A piston slides in an aluminium barrel and must never touch it. Two of these parts keep them apart.

Interfaces, all on the piston's axis:
- Barrel bore: 63 mm, honed and hard anodised, with three lengthwise grooves 8.2 mm wide.
- Piston: 62.2 mm, in one piece, with two grooves of 60 mm root diameter and 8.2 mm width.

Conditions:
- Side load up to 300 N on one band, from the actuator's own weight.
- 167 mm/s, 250 mm stroke, greased at assembly.
- 5 to 40 °C.
- No sealing: the barrel is vented.

600 a year; fitted by hand.

One of the barrel's grooves can lie under the load, so 300 N rests on (62.9 − 8.2) × 8 mm, which is 0.69 MPa. At 167 mm/s that makes 0.11 MPa m/s. Plain PTFE bears only about 0.05 when the grease thins out, and would soon wear down until the piston touches the barrel. The band must therefore be made of PTFE filled with 25% carbon, which bears several times as much, wears far more slowly and is gentle to hard anodising.

The piston is one piece, so the band has to open to pass its 62.2 mm lands. I slit it. PTFE is soft enough to spring over and close again in the groove. The slit is 2 mm wide: from 20 to 40 °C the band grows less than 0.5 mm in length, so the ends never meet and jam it in the bore.

The outside is 62.9 mm, 0.05 mm a side short of the bore, and holds the piston 0.35 mm further in. At 8 mm wide the band has 0.2 mm of play in its groove.

It is turned on carbon-filled PTFE tube and slit while the tube still holds it, then parted off. A loose ring this soft would be hard to clamp.

The part in CadQuery (millimetres):

```python
"""Guide band."""

import cadquery as cq

BAND_D = 62.9
BAND_ROOT = 60
BAND_W = 8
BAND_SLIT = 2

band = (
    cq.Workplane("XY")
    .circle(BAND_D / 2)
    .circle(BAND_ROOT / 2)
    .extrude(BAND_W)
    .cut(cq.Workplane("XY").box(BAND_D, BAND_SLIT, BAND_W, centered=(False, True, False)))
)

result = band
```
